This is the fixed body that carries a driven vehicle wheel and joins its gearing to the chassis. Datum: the chassis face, z = 0, with z toward the wheel. 300 a year, indoors, with dust and damp.

- Chassis: eight M8 screws on a 135 mm circle, from behind. Nuts can't be reached.
- Ring gear: a 95.46 mm spigot enters to z = 47. Its flange lies on z = 0, with twelve M5 screws and one 4 mm dowel (at 255 degrees) on a 104 mm circle.
- Two angular-contact bearings, 60 x 95 x 18, back to back, at z = 58 to 76 and 80 to 98. Their inner rings are clamped toward each other.
- Lip seal 80 x 100 x 7 from z = 100.
- The wheel turns round it in a 114 mm bore from z = 17. A turning collar starts at z = 108.
- Load: 3,680 N radial, anywhere from z = 40 to 122, with 1,460 N sideways at the floor, 127 mm below the axis. Torque 185 N m.

The moment at the chassis is 3,680 x 0.122 + 1,460 x 0.127 = 634 N m. A tube of 110 mm outside and 95.5 mm inside sees only 11 MPa from it, so fit decides the material, not strength. 42CrMo4 expands with the bearings and keeps their preload when warm; aluminium would let go of the outer rings.

It is turned from thick tube. Both bearing seats are ground in one holding to 94.98 mm, so they share one axis. A rib between them, 4 mm wide and bored to 87 mm, takes both outer rings. A short cone leads the rear bearing from the 95.5 mm bore into its seat.

The 110 mm body leaves 2 mm to the wheel's bore and ends at z = 107, flush with the seal. The flange is 152 mm across and 10 mm thick, and is tapped M8 right through, since no nut can be held. The M5 holes are blind. Blackening covers the outside.

CAD program (OpenSCAD, mm):

```openscad
/* Reducer housing. */

$fn = 192;

eps = 0.01;
NIP = 0.02;
TAP_RUN_OUT = 2;                    // pitches of drilled hole under a blind thread
MAIN_BEARING = [60, 95, 18];
OUTPUT_SEAL = [80, 100, 7];
REAR_MAIN_AT = -23;
FRONT_MAIN_AT = -1;
HOUSING_AT = -81;
HOUSING_END_AT = 26;
HOUSING_D = 110;
FLANGE_D = 152;
FLANGE_T = 10;
CHASSIS_HOLES = 8;
CHASSIS_PCD = 135;
RING_PILOT = 95.5;
RING_SCREWS = 12;
RING_PCD = 104;
RING_TAP = 8;
RING_DOWEL_D = 4;
RING_DOWEL_SINK = 5;
RING_DOWEL_ANGLE = 255;

edge = 0.5;                         // lead-in chamfer on every sharp edge
length = HOUSING_END_AT - HOUSING_AT;
seat_r = (MAIN_BEARING[1] - NIP) / 2;
shoulder_r = 87 / 2;
rear_seat_z = REAR_MAIN_AT - HOUSING_AT;
shoulder_z = rear_seat_z + MAIN_BEARING[2];
front_seat_z = FRONT_MAIN_AT - HOUSING_AT;
seal_z = length - OUTPUT_SEAL[2];


// The half section of the housing, to be revolved about Z.
module section() {
    polygon([
        // outside
        [RING_PILOT / 2 + edge, 0],
        [FLANGE_D / 2 - edge, 0],
        [FLANGE_D / 2, edge],
        [FLANGE_D / 2, FLANGE_T - edge],
        [FLANGE_D / 2 - edge, FLANGE_T],
        [HOUSING_D / 2, FLANGE_T],
        [HOUSING_D / 2, length - edge],
        [HOUSING_D / 2 - edge, length],
        // output seal
        [OUTPUT_SEAL[1] / 2 + edge, length],
        [OUTPUT_SEAL[1] / 2, length - edge],
        [OUTPUT_SEAL[1] / 2, seal_z],
        // front main bearing
        [seat_r + edge, seal_z],
        [seat_r, seal_z - edge],
        [seat_r, front_seat_z],
        // shoulder between the bearings
        [shoulder_r + edge, front_seat_z],
        [shoulder_r, front_seat_z - edge],
        [shoulder_r, shoulder_z + edge],
        [shoulder_r + edge, shoulder_z],
        // rear main bearing, with a tapered lead-in from the ring pilot
        [seat_r, shoulder_z],
        [seat_r, rear_seat_z - 1],
        [RING_PILOT / 2, rear_seat_z - 4],
        [RING_PILOT / 2, edge]
    ]);
}

module bolt_circle(pcd, count, start = 0) {
    for (k = [0 : count - 1])
        rotate([0, 0, start + 360 * k / count])
            translate([pcd / 2, 0, 0])
                children();
}

// The room of a blind tapped hole, going up from its mouth at the origin.
module blind_thread(size, pitch, depth) {
    core = (size - pitch) / 2;
    bottom = depth + TAP_RUN_OUT * pitch;
    rotate_extrude()
        polygon([
            [0, -eps],
            [size / 2, -eps],
            [size / 2, depth],
            [core, depth],
            [core, bottom],
            [0, bottom + core * tan(20)]
        ]);
}

difference() {
    rotate_extrude() section();

    // M8 for the chassis
    bolt_circle(CHASSIS_PCD, CHASSIS_HOLES)
        translate([0, 0, -eps])
            cylinder(d = 8, h = FLANGE_T + 2 * eps);

    // M5 for the ring
    bolt_circle(RING_PCD, RING_SCREWS)
        blind_thread(5, 0.8, RING_TAP);

    // ring dowel
    bolt_circle(RING_PCD, 1, RING_DOWEL_ANGLE)
        translate([0, 0, -eps])
            cylinder(d = RING_DOWEL_D, h = RING_DOWEL_SINK + eps);
}
```
